A thumb-worked catch holds a pair of sprung pliers shut for carrying, and when parked it also limits how far they open. Datum: its pivot centre, on the flat face of the fixed arm.

- Turns on a 3.1 mm shoulder with 1.5 mm under the head. A spring washer, 6.3 mm across, must keep 0.5 mm of that height.
- Shut: props a hook whose flat seat is 8.6 mm away at 239°, with 17 N.
- Parked: rests against an 8 mm post, 4.6 mm high, its centre 10.3 mm away at 5°.
- Open: the moving arm strikes it 3.5 mm from the centre with 660 N, and must not touch the washer.
- The thumb must reach it over the post.
- 50,000 a year; hard-wearing where the hook rubs.

The 1.5 mm under the head, less the washer's 0.5 mm, leaves a 1 mm plate. I stamp it from DC01 sheet in a progressive die and case-harden it, which gives a hard skin where the hook rubs and a soft sheet for bending.

Its hub has a 3.5 mm radius, so its rim stands 0.35 mm outside the washer and takes the arm's blow. Bearing in the 3.3 mm hole is 660 / (3.1 × 1) = 213 MPa, to be tested. A nose reaches 8.6 mm out and props the hook.

The thumb tab is bent up from the nose's edge and is 3.9 mm wide. At 6 mm high it stands 1.4 mm above the post, so a thumb gets behind it. Its inside bend radius is 0.5 mm. A 1.2 mm round relief separates it from the hub, so the bend does not pull the hub out of flat. The tab's top corners are rounded for the skin.

CAD program (CadQuery, mm):

```python
"""Latch."""

import math
import cadquery as cq

LATCH_T, LATCH_HUB_R, NOSE_X, NOSE_Y = 1, 3.5, 8.6, 1.5
TAB_X, TAB_Y, TAB_H, TAB_R, BEND_R = 4.7, -0.5, 6, 1.6, 0.5  # the tab stands above the post, so that a thumb gets behind it
LATCH_HOLE = 3.3


def latch_plate():
    """The flat of the latch as far as the bend: hub, nose along +x, and a relief between hub and tab."""
    touch = math.atan2(NOSE_Y, NOSE_X) + math.acos(LATCH_HUB_R / math.hypot(NOSE_X, NOSE_Y))
    relief = TAB_X - LATCH_HUB_R
    return (
        cq.Workplane("XY")
        .moveTo(math.sqrt(LATCH_HUB_R**2 - TAB_Y**2), TAB_Y)
        .lineTo(LATCH_HUB_R, TAB_Y)
        .threePointArc((TAB_X - relief / 2, TAB_Y + relief / 2), (TAB_X, TAB_Y))
        .lineTo(NOSE_X, TAB_Y)
        .lineTo(NOSE_X, NOSE_Y)
        .lineTo(LATCH_HUB_R * math.cos(touch), LATCH_HUB_R * math.sin(touch))
        .threePointArc((-LATCH_HUB_R, 0), (math.sqrt(LATCH_HUB_R**2 - TAB_Y**2), TAB_Y))
        .close()
        .moveTo(0, 0)
        .circle(LATCH_HOLE / 2)
        .extrude(LATCH_T)
        .edges("|Z and >XY")
        .fillet(LATCH_T / 2)
    )


bend = (
    cq.Workplane("XZ", origin=(0, TAB_Y, 0))
    .moveTo(TAB_X, 0)
    .rect(NOSE_X - TAB_X, LATCH_T, centered=False)
    .revolve(90, (0, LATCH_T + BEND_R), (-1, LATCH_T + BEND_R))
)

tab = (
    cq.Workplane("XZ", origin=(0, TAB_Y - BEND_R, 0))
    .moveTo(TAB_X, LATCH_T + BEND_R)
    .rect(NOSE_X - TAB_X, TAB_H - LATCH_T - BEND_R, centered=False)
    .extrude(LATCH_T)
    .edges("|Y and >Z")
    .fillet(TAB_R)
)

result = latch_plate().union(bend).union(tab)
```
